- Front half of a tilting camera's housing; it also carries the tilt axis.
- Datum: centre of the tilt axis, camera level, looking forward.
- Swings from 15° up to 90° down in 3.2 mm seats, between cheeks 9.9 mm to each side.
- Left: an O-ring, 3 × 0.8 mm, is to be squeezed against the cheek as a friction damper. Beyond it a gear, 1.6 mm wide, starts at 11.4 mm and turns the camera with up to 22.7 mN·m (a 20 mN·m servo, geared 30:34).
- Right: a fixed rib, 4.05 mm ahead of the axis and from 5.6 mm below it downward, must stop the camera 5° above its range.
- Camera module: 8.5 mm square body, 7 mm barrel, shoulder 8.8 mm ahead.
- Front ring, 17.6 mm across, is bonded on 10 mm ahead.
- Rear half: 18.6 × 17.4 mm, meets at the axis; two 1.4 × 4 mm screws at ±6.7 mm, through 1 mm.
- 100,000 a year, no slides in the mould.

If the housing splits in the plane of the tilt axis, the trunnions lie on the parting line and the mould needs no slide. So the trunnions belong to this half, in one piece with its 1.2 mm ABS walls.

They are 3 mm across, 0.2 mm under their seats. The left one ends in two flats, 1.9 mm apart, for the gear. Beside it a flat seat leaves the O-ring about 0.6 mm, and a pad on the right takes its thrust against the other cheek.

The right trunnion carries a flag that reaches 8 mm from the axis, 2.8 mm wide and 1.6 mm thick. It meets the rib 7 mm below the axis, so 22.7 mN·m gives 3.2 N there and at most 22.7 / 2.1 = 11 MPa in the flag.

The barrel passes a 7.1 mm hole, and ribs above and below keep the module square. Two 3.5 mm bosses take the screws, with pilots 3.6 mm deep for 3 mm of thread.

CAD program (FreeCAD, mm):

```python
"""Camera front."""

import math
import FreeCAD as App
import Part
from FreeCAD import Vector

WALL, STOUT = 1.0, 1.2
DRAFT = 1.0
PILOT = 1.1
BOSS = 3.1
BAY_W = 9.8
TRUNNION = 3
FLAG_W = 2.8
FLAG_L = 8
CAM_W = 18.6
CAM_H = 17.4
CAM_CORNER = 2.8
CAM_CREASE = 5.5
CAM_FRONT = 9.4
NECK_D = 16.4
NECK_END = 10
LENS_FACE = 13
CAM_SCREW_X = 6.7
MODULE_W = 8.5
BARREL_D = 7
GEAR_X = 11.4
GEAR_W = 1.6
KEY_D = 2.8


def lean(height, angle=DRAFT):
    return abs(height) * math.tan(math.radians(angle))


def block(x0, x1, y0, y1, z0, z1):
    return Part.makeBox(abs(x1 - x0), abs(y1 - y0), abs(z1 - z0), Vector(min(x0, x1), min(y0, y1), min(z0, z1)))


def rod(start, way, length, d, draft=0.0, seam=Vector(1, 0, 0)):
    """A round pin or hole in any direction, d across at its start."""
    if not draft:
        return Part.makeCylinder(d / 2, length, start, way)
    cone = Part.makeCone(d / 2, d / 2 + lean(length, draft), length)
    cone.Placement = App.Placement(start, App.Rotation(seam, way.cross(seam), way, "ZXY"))
    return cone


def octagon(w, h, corner, inset, depth, drop):
    x, z = w / 2 - inset, h / 2 - inset
    c = corner - 0.6 * inset
    points = [(x, c - z), (x, z - c), (x - c, z), (c - x, z), (-x, z - c), (-x, c - z), (c - x, -z), (x - c, -z)]
    points.append(points[0])
    return Part.makePolygon([Vector(px, -depth, pz + drop) for px, pz in points])


AHEAD, ASTERN = Vector(0, -1, 0), Vector(0, 1, 0)


def camera_nose(wall):
    """The front half of the housing: its brow slopes back, its chin stays square. With wall: the room inside."""
    end = CAM_FRONT - wall
    stations = [(0, 0, 0), (CAM_CREASE, lean(CAM_CREASE), 0), (end, 0.55, -0.35)]
    nose = Part.makeLoft([octagon(CAM_W, CAM_H, CAM_CORNER, wall + inset, depth, drop) for depth, inset, drop in stations], True, True)
    neck = rod(Vector(0, wall - NECK_END, 0), ASTERN, NECK_END - CAM_CREASE, NECK_D - 2.4 * wall, DRAFT)
    return nose.fuse(neck).removeSplitter()


def make_camera_front():
    front = camera_nose(0).cut(camera_nose(STOUT))
    holes = [rod(Vector(0, -LENS_FACE, 0), ASTERN, 6, BARREL_D + 0.1)]
    parts = []
    for way in (1, -1):
        # the seam of the boss lies buried in the side wall
        parts.append(rod(Vector(way * CAM_SCREW_X, 0, 0), AHEAD, NECK_END - WALL, BOSS + 0.4, 0.6, Vector(way, 0, 0)))
        holes.append(rod(Vector(way * CAM_SCREW_X, -3.6, 0), ASTERN, 4, PILOT, 0.5))
        parts.append(block(-3, 3, 3 - NECK_END, 0.6 - NECK_END, way * (MODULE_W / 2 + 0.1), way * (MODULE_W / 2 + 0.1 + STOUT)))  # clock the module
    for way, face in ((1, CAM_W / 2), (-1, BAY_W + 0.06)):  # the damper's seat, and the thrust pad that it presses on the other cheek
        parts.append(block(way * (CAM_W / 2 - 0.6), way * face, -2.4, 0, -2.2, 2.2))
    # the trunnions; the one on the damper's side has a half-round root in the wall
    gap = CAM_W / 2 + 0.05
    root = CAM_W / 2 - 0.5
    parts.append(rod(Vector(-gap, 0, 0), Vector(-1, 0, 0), GEAR_X - gap, TRUNNION))
    trunnion = rod(Vector(root, 0, 0), Vector(1, 0, 0), GEAR_X - root, TRUNNION)
    parts.append(trunnion.cut(block(0, gap, 0, TRUNNION, -TRUNNION, TRUNNION)))
    parts.append(block(-GEAR_X - GEAR_W, -GEAR_X, -FLAG_W / 2, FLAG_W / 2, -FLAG_L, TRUNNION / 2))
    parts.append(key_section(KEY_D, GEAR_X - 0.2).extrude(Vector(GEAR_W + 0.4, 0, 0)))
    return front.multiFuse(parts).cut(holes).removeSplitter()


def key_section(d, x):
    """A shaft end with two flats."""
    r = d / 2
    y = (d - 0.9) / 2
    z = math.sqrt(r**2 - y**2)
    a, b, c, e = Vector(x, -y, z), Vector(x, y, z), Vector(x, y, -z), Vector(x, -y, -z)
    return Part.Face(Part.Wire([
        Part.Arc(a, Vector(x, 0, r), b).toShape(),
        Part.LineSegment(b, c).toShape(),
        Part.Arc(c, Vector(x, 0, -r), e).toShape(),
        Part.LineSegment(e, a).toShape(),
    ]))


result = make_camera_front()
Part.show(result)
```
